The robot's gas balancer has a chromed rod that slides out of a barrel. We need a guard that travels with the rod and shields the barrel's mouth, with its wiper, from spray and chips when the rod is in.

Measure from the rod's shoulder. In front of it the rod has a neck 33.9 mm across and 8 mm long, then an M33×2 thread. The rod's eye screws on there and tightens towards the shoulder; its end face is 47 mm across. With the rod fully in, the barrel's end face stands 2.7 mm behind the shoulder. The barrel is 90 mm across for the first 50 mm, then 100 mm, and pipe unions stand on it from that step on. The guard must touch none of this.

The rod pulls with up to 90 kN, through the eye's thread. We build 200 a year.

The guard has to move with the rod, and the neck between shoulder and eye is the one place to hold it. I make it a cup whose 8 mm floor sits on that neck and is clamped by the eye. The floor's bore is 34 mm, an easy fit on 33.9. Because the floor sits in a tightened joint it must not creep, so the guard is steel, C45, and not plastic.

The clamping is sure only if the neck is shorter than the floor. With both at 8 mm, a floor that comes out a few tenths thin lets the eye seat on the neck, and the guard stays loose. So I ask the rod's designer to end the neck 7.5 mm from the shoulder and let the thread's relief take up the other 0.5 mm. With 0.2 mm either way on both lengths, the floor still stands at least 0.1 mm proud, and the eye stays where it is.

The cup's bore is 94 mm, which leaves 2 mm all round the barrel's 90 mm nose. It is 48 mm deep from the floor. With the rod fully in it covers 45.3 mm of the nose and stops 4.7 mm short of the step and the unions. The outside is 104 mm, so the wall is 5 mm, stiff enough to take a knock without closing that gap.

It is turned from 110 mm round bar, since stock tube of this size has too wide a bore for the floor's 34 mm hole, and blackened.

CAD program (CadQuery, mm):

```python
"""Rod guard. z runs along the rod from the centre of its eye toward the barrel; the rod's shoulder lies at z = 105."""

import cadquery as cq

EYE_REACH = 97
EYE_THREAD = 33
BARREL_NOSE = 90
GUARD_FLOOR = 8  # the rod's neck must be made 0.5 shorter than this, so that the eye clamps the floor
GUARD_LENGTH = 56
GUARD_OUTSIDE = 104
ROD_SHOULDER = EYE_REACH + GUARD_FLOOR
EDGE = 1.5

guard = cq.Workplane("XY", origin=(0, 0, EYE_REACH)).circle(GUARD_OUTSIDE / 2).extrude(GUARD_LENGTH)
neck_hole = cq.Workplane("XY", origin=(0, 0, EYE_REACH)).circle((EYE_THREAD + 1) / 2).extrude(GUARD_LENGTH)
barrel_bore = (
    cq.Workplane("XY", origin=(0, 0, ROD_SHOULDER))
    .circle((BARREL_NOSE + 4) / 2)
    .extrude(GUARD_LENGTH - GUARD_FLOOR)
)


def in_bore_corner(edge):
    """The inner corner between the barrel's bore and the floor stays sharp."""
    return abs(edge.Center().z - ROD_SHOULDER) < 0.01 and edge.radius() > EYE_THREAD


result = (
    guard.cut(neck_hole)
    .cut(barrel_bore)
    .edges("%CIRCLE")
    .filter(lambda edge: not in_bore_corner(edge))
    .chamfer(EDGE)
)
```
